- Upright plate that joins a spray gun's rod to the sliding carriage of a bridge. Datum: the carriage's middle.
- Behind: the carriage, with M6 threads 14.5 mm deep, 60 mm either side and 28 mm above and below.
- In front: two rod clamps, 16 mm high, 95 mm below and 52 mm above the datum, each with two M6 screws 40 mm apart. They should be movable in height.
- On top: a hose bracket with M6 screws at the middle and 40 mm to the left.
- The plate travels 505 mm each way. At both ends stand parts whose inner edges are 584 mm from mid travel and whose tops are 69 mm below the datum.
- Load: up to 880 N sideways at the lower clamp in a hard stop.
- Overspray. 12 a year.

Clamps that move in height suggest slots, and a stock slotted plate profile has them: 160 x 16 mm 6063, with four T-slots 40 mm apart. Sawn to 172 mm, it runs from 105 mm below the datum to 67 mm above, just past both clamps. Two M6 screws in the middle slots hold each clamp; at about 8 kN apiece they grip some 2.5 kN by friction, against 880 N.

The carriage screws go through the outer slots. Counterbores of 11 mm open the lips for their heads, which bear on the 3.2 mm slot floor, so M6 x 16 screws reach 12.8 mm into the carriage.

At full travel the plate's edge would be at 505 + 80 = 585 mm and touch the end parts. I notch the lower corners 7 mm wide and 42 mm high. That leaves 6 mm beside those parts and 6 mm above them. Two of the profile's 5 mm cores are tapped M6 at the top for the hose bracket.

The model, in build123d:

```python
"""Carriage plate. z = 0 is its lower end, 105 mm below the carriage's middle; y = 0 is its slotted front, and +y points to the carriage."""

import math
from functools import cache
from typing import NamedTuple
from build123d import *

Y = Vector(0, 1, 0)
Z = Vector(0, 0, 1)
SIDES = (-1, 1)
BASE = (Align.CENTER, Align.CENTER, Align.MIN)
CUT = Mode.SUBTRACT
PITCH = {3: 0.5, 4: 0.7, 5: 0.8, 6: 1.0, 8: 1.25, 12: 1.5, 14: 1.5}
CLEAR = {3: 3.4, 4: 4.5, 5: 5.5, 6: 6.6, 8: 9.0}


class Slot(NamedTuple):
    """A T-slot: its mouth, the lip over the nut, the width inside, the straight part's depth and the whole depth."""
    mouth: float
    lip: float
    inside: float
    straight: float
    depth: float


class Holes(NamedTuple):
    """A pattern of like holes. depth is that of the full diameter; point 180 leaves a flat floor."""
    spots: list
    along: Vector
    d: float
    depth: float
    tap: float = 0
    thread: float = 0
    point: float = 118
    sink: float = 0
    ream: bool = False


def tapped(spots, along, size, thread, depth=None):
    """Tapped holes, drilled three pitches past the thread unless a depth is given."""
    return Holes(spots, along, round(size - PITCH[size] + 0.01, 1), depth or thread + 3 * PITCH[size], size, thread)


def grid(xs, ys, zs):
    return [(x, y, z) for x in xs for y in ys for z in zs]


def both(size):
    return (-size, size)


PROFILE = 40
SLOT_8 = Slot(8.2, 4.3, 20.4, 8.3, 12.8)
CORE_6 = 5
FRAME_TOP = 1210
SLIDE_W = 56
SLIDE_BACK = -48
SIDE = SLIDE_W / 2
SADDLE_TOP = 48
LOAD_X = 60
LOAD_Y = 28
Y_AXIS_Z = FRAME_TOP - SLIDE_BACK
BRIDGE_Z = Y_AXIS_Z + SADDLE_TOP
X_AXIS_Z = BRIDGE_Z + PROFILE + SIDE
PLATE_W, PLATE_T, PLATE_L, PLATE_TOP = 160, 16, 172, X_AXIS_Z + 67
PLATE_SLOTS, PLATE_CORES = (-60, -20, 20, 60), (-40, 0, 40)
PLATE_NOTCH_W, PLATE_NOTCH_H = 7, 42  # the lower corners clear the parts that stand at both ends of the travel


def outline(points, voids=(), bores=()):
    """A sketch through points (x, y) or (x, y, corner radius), less polygonal voids and round bores (x, y, d)."""
    with BuildSketch() as sketch:
        Polygon(*[p[:2] for p in points], align=None)
        for x, y, r in (p for p in points if len(p) == 3):
            fillet(sketch.vertices().sort_by_distance((x, y, 0))[0], r)
        for void in voids:
            Polygon(*void, align=None, mode=CUT)
        for x, y, d in bores:
            with Locations((x, y)):
                Circle(d / 2, mode=CUT)
    return sketch.sketch


def turned(points, degrees, shift=(0, 0)):
    c, s = math.cos(math.radians(degrees)), math.sin(math.radians(degrees))
    return [(round(shift[0] + c * p[0] - s * p[1], 4), round(shift[1] + s * p[0] + c * p[1], 4), *p[2:]) for p in points]


def t_slot(slot, face):
    """A T-slot in the face x = face, in the order of an anticlockwise outline."""
    floor = slot.inside / 2 - (slot.depth - slot.straight)
    half = [(0, slot.mouth / 2), (slot.lip, slot.mouth / 2), (slot.lip, slot.inside / 2), (slot.straight, slot.inside / 2), (slot.depth, floor)]
    return [(face - deep, -y) for deep, y in half] + [(face - deep, y) for deep, y in reversed(half)]


def drill(patterns):
    for h in patterns:
        with Locations(*[Plane(spot, z_dir=h.along) for spot in h.spots]):
            Cylinder(h.d / 2, h.depth, align=BASE, mode=CUT)
            if h.tap:
                Cylinder(h.tap / 2, h.thread, align=BASE, mode=CUT)
            if h.sink:
                Cone(h.sink / 2, 0, h.sink / 2, align=BASE, mode=CUT)
            if h.point < 180:
                with Locations((0, 0, h.depth)):
                    Cone(h.d / 2, 0, h.d / 2 / math.tan(math.radians(h.point / 2)), align=BASE, mode=CUT)


def block(xs, ys, zs, mode=Mode.ADD):
    with Locations((min(xs), min(ys), min(zs))):
        Box(abs(xs[1] - xs[0]), abs(ys[1] - ys[0]), abs(zs[1] - zs[0]), align=Align.MIN, mode=mode)


PLATE_SECTION = (
    [p for x in PLATE_SLOTS for p in turned(t_slot(SLOT_8, 0), -90, (x, 0))] + [(PLATE_W / 2, 0, 3), (PLATE_W / 2, PLATE_T, 1), (-PLATE_W / 2, PLATE_T, 1), (-PLATE_W / 2, 0, 3)],
    [],
    [(x, PLATE_T / 2, CORE_6) for x in PLATE_CORES],
)
PLATE_SPOTS = grid(both(LOAD_X), [0], [PLATE_L - PLATE_TOP + X_AXIS_Z + z for z in both(LOAD_Y)])
PLATE_HOLES = [Holes(PLATE_SPOTS, Y, 11, 7), Holes(PLATE_SPOTS, Y, CLEAR[6], PLATE_T + 1), tapped(grid(PLATE_CORES[:2], [PLATE_T / 2], [PLATE_L]), -Z, 6, 16)]


@cache
def make_carriage_plate():
    with BuildPart() as piece:
        extrude(outline(*PLATE_SECTION), PLATE_L, dir=Z)
        for side in SIDES:
            block((side * (PLATE_W / 2 - PLATE_NOTCH_W), side * PLATE_W / 2), (0, PLATE_T), (0, PLATE_NOTCH_H), CUT)
        drill(PLATE_HOLES)
    return piece.part


result = make_carriage_plate()
```
